- Closes the top of an upright separator tank and carries its exhaust connection.
- Tank wall: 350 mm outside, 3 mm mild steel, cut square; the joint must be permanent and tight.
- Exhaust: a steel socket 100 mm across outside, for a 3 inch pipe, upright on the tank's axis. A short run of pipe stands on it.
- Inside: damp air at atmospheric pressure, with spray that should run back to the wall.
- Height available above the wall's edge: 100 mm, without the socket.
- Unheated shed, so no water may lie on top.
- 150 a year.

A flat lid would hold rain and drum under the pipe's weight. A shallow dome sheds water on both sides and is stiff in thin sheet, so the head is spun from 3 mm mild steel, the same thickness as the wall it is welded to. Spinning needs only a simple former, which suits 150 a year.

The dome has a 330 mm radius and rises 62 mm in all, well inside the height allowed. A 12 mm knuckle turns it into a straight edge about 5 mm high and 350 mm across. That edge meets the tank's wall end to end, so the weld lies on a plain cylinder and away from the bend.

In the centre is a hole for the 100 mm socket, with under 0.1 mm of play, which centres the socket; it is held upright while it is welded. The head is painted with the tank.

CAD program (CadQuery, mm):

```python
"""Top head."""

import math
import cadquery as cq

SOCKET_OUTER = 100  # G3 steel socket
TANK_R = 175
TANK_T = 3
CROWN = 62
DISH_R = 330
KNUCKLE = 12
SOCKET_PLAY = 0.08


def dish(inset):
    """A solid tank head, so far inside its outer face."""
    dish_z = CROWN - DISH_R
    knuckle_x = TANK_R - KNUCKLE
    rise = math.sqrt((DISH_R - KNUCKLE) ** 2 - knuckle_x**2)  # from dish centre to knuckle centre
    reach = (DISH_R - inset) / (DISH_R - KNUCKLE)
    return (
        cq.Workplane("XZ")
        .lineTo(TANK_R - inset, 0)
        .lineTo(TANK_R - inset, dish_z + rise)
        .tangentArcPoint((knuckle_x * reach, dish_z + rise * reach), relative=False)
        .tangentArcPoint((0, CROWN - inset), relative=False)
        .close()
        .revolve(360, (0, 0, 0), (0, 1, 0))
    )


socket_hole = cq.Workplane("XY").circle((SOCKET_OUTER + SOCKET_PLAY) / 2).extrude(CROWN)

result = dish(0).cut(dish(TANK_T)).cut(socket_hole)
```
